A benchtop syringe pump needs a foot that also holds its two upright plates apart. 300 are needed a year.
- The plates stand against its ends, with their faces 171 mm apart, parallel and square to the bench. Guide rods run through both plates, so a tilted end would make the carriage bind.
- Each plate is 80 mm wide and 10 mm thick. It is held by two M6 x 20 screws, 30 mm either side of the centreline and 10 mm above the bench.
- The pump pushes with 60 N, and up to 145 N when blocked. This acts along the syringe's axis, up to 98 mm above the bench, and pries the plates outward.
- The carriage passes overhead, so everything must stay below 28 mm. On the inner face of one plate, the lead screw's bearing reaches down to 23 mm.
- Mass should be well under 0.5 kg. Dry bench, wiped with soapy water; no money for tooling.

What matters here is two parallel ends, 171 mm apart, on something light. A stock 20 x 80 T-slot profile in 6063-T6 matches the plates' width and stays 8 mm below the carriage's limit and 3 mm below the bearing. A solid bar of the same size would weigh 171 x 80 x 20 mm³ x 2.7 g/cm³ = 0.74 kg.

The profile's outer cores already lie 30 mm from the centreline and 10 mm up. They measure 5 mm, the tapping size for M6, so they only need a tap. The threads are 13 mm deep, and the screws reach 10 mm in. When the pump is blocked, each screw sees about 145 x 98 / 10 / 2 = 710 N, which ten millimetres of M6 thread in aluminium carries easily.

The saw leaves the bar a little long. Both ends are then milled in one set-up, which makes them parallel. Anodising protects it from wet cloths. The side slots come with the profile.

CAD program (build123d, mm):

```python
"""Base. x runs along it from one end; z = 0 is its mid-height, 10 mm above the bench."""

from functools import cache
from math import sqrt
from build123d import *

BASE_LENGTH = 171
MODULE = 20
CELLS = 4
SLOT_MOUTH = 6.2
SLOT_WIDTH = 11
SLOT_LIP = 1.8
SLOT_DEPTH = 6.1
WEB = 1.6
CORE_D = 5
PROFILE_CORNER = 1.5
PROFILE_FILLET = 0.4
BASE_THREAD_DEPTH = 13
BASE_SCREW_Y = MODULE * (CELLS - 1) / 2


@cache
def base_section():
    half, hub = MODULE / 2, MODULE / 2 - SLOT_DEPTH
    lip, side, web = half - SLOT_LIP, SLOT_WIDTH / 2, WEB / sqrt(2)
    slot = [(SLOT_MOUTH / 2, half), (SLOT_MOUTH / 2, lip), (side, lip), (side, side + web), (hub - web, hub)]
    neck = half - side - SLOT_LIP
    void = [(half - hub, hub - web), (neck, half - neck - web), (neck, lip)]
    void += [(-y, z) for y, z in reversed(void)]
    with BuildSketch() as section:
        Rectangle(CELLS * MODULE, MODULE)
        cells = GridLocations(MODULE, 0, CELLS, 1).local_locations
        mouths = [c * Rot(Z=a) for c in cells for a in (0, 180)] + [cells[0] * Rot(Z=90), cells[-1] * Rot(Z=-90)]
        with Locations(*mouths):
            Polygon(*[(-y, z) for y, z in slot], *reversed(slot), align=None, mode=Mode.SUBTRACT)
        with GridLocations(MODULE, 0, CELLS - 1, 1):
            Polygon(*void, *[(-y, -z) for y, z in void], align=None, mode=Mode.SUBTRACT)
        outer = [v for v in section.vertices() if abs(v.X) > CELLS * half - 0.1 and abs(v.Y) > half - 0.1]
        inner = [v for v in section.vertices() if v not in outer]
        fillet(inner, PROFILE_FILLET)
        fillet([v for v in section.vertices() if abs(v.X) > CELLS * half - 0.1 and abs(v.Y) > half - 0.1], PROFILE_CORNER)
        with Locations(*cells):
            Circle(CORE_D / 2, mode=Mode.SUBTRACT)
    return section.sketch


with BuildPart() as base:
    extrude(Plane.YZ * base_section(), BASE_LENGTH, dir=(1, 0, 0))
    for end in (Plane.ZY, Plane.YZ.offset(BASE_LENGTH)):
        with Locations(*[Plane(end.origin + Vector(0, y, 0), z_dir=end.z_dir) for y in (-BASE_SCREW_Y, BASE_SCREW_Y)]):
            Hole(6 / 2, BASE_THREAD_DEPTH)  # M6

result = base.part
```
